A 10 kg survey drone is launched from a bungee rail. This part hangs under its nose and connects it to the rail's carriage. Measure from the part's front end, aft along the belly and down from it.
- The carriage has a ring, 4 mm thick, that slips over a 5 x 24 mm steel dowel pointing aft. The part holds this dowel with its axis 9.5 mm below the belly.
- The ring pushes forward on the part with up to 300 N and pulls the dowel down with 90 N. At the rail's end it must slide off aft by itself.
- Inside the belly, a block holds two M3 nuts on the centreline, 14 and 24 mm aft.
- The aircraft lands on stubble and stones.
- 100 a year.

The ring needs a flat face to push on and a pin to slide off, so the part is a simple block, 42 mm long, 14 mm deep and 12 mm wide. Its profile is laser-cut from 12 mm 6061-T6 plate and the holes are drilled in a jig.

The dowel is bonded 11 mm deep into the aft face, which leaves 13 mm outside for a 4 mm ring. Between belly and dowel there is 7 mm, so the ring has 3 mm to spare.

Pull and hold-down together tip the block about its front edge with 300 x 9.5 + 90 x 44 = 6,800 N mm. The rear screw then takes about 210 N, little for an M3. Both screws are countersunk in the underside, so nothing stands out to catch. The front slopes back over 9 mm, so that the block rides over stubble. The dowel's hole ends more than 5 mm short of the rear screw's hole.

CAD program (OpenSCAD, mm):

```openscad
// Launch hook, lying on its side: x runs aft from the front end, y up from the belly, z across from one flank.

$fn = 96;

HOOK_WIDTH = 12;
HOOK_BASE = 42;
HOOK_DEPTH = 14;
HOOK_THROAT = 7;
HOOK_BOLTS = [14, 24];
HOOK_PIN = [5, 24];
HOOK_PIN_SEAT = 11;
HOOK_PIN_HOLE = 5.1;
CLEAR_M3 = 3.4;
COUNTERSINK = 6.8;

eps = 0.01;

// Through hole up +z from the origin, with a 90 degree countersink at its mouth
module countersunk_hole(d, sink_d, length) {
    sink = (sink_d - d) / 2;
    translate([0, 0, -eps]) {
        cylinder(d = d, h = length + 2 * eps);
        cylinder(d1 = sink_d + 2 * eps, d2 = d, h = sink + eps);
    }
}

module hook() {
    difference() {
        linear_extrude(HOOK_WIDTH)
            polygon([
                [0, 0],
                [0, -1.5],
                [9, -HOOK_DEPTH],
                [HOOK_BASE, -HOOK_DEPTH],
                [HOOK_BASE, 0]
            ]);

        for (x = HOOK_BOLTS)
            translate([x, -HOOK_DEPTH, HOOK_WIDTH / 2])
                rotate([-90, 0, 0])
                    countersunk_hole(CLEAR_M3, COUNTERSINK, HOOK_DEPTH);

        translate([HOOK_BASE - HOOK_PIN_SEAT, -HOOK_THROAT - HOOK_PIN[0] / 2, HOOK_WIDTH / 2])
            rotate([0, 90, 0])
                cylinder(d = HOOK_PIN_HOLE, h = HOOK_PIN_SEAT + eps);
    }
}

hook();
```
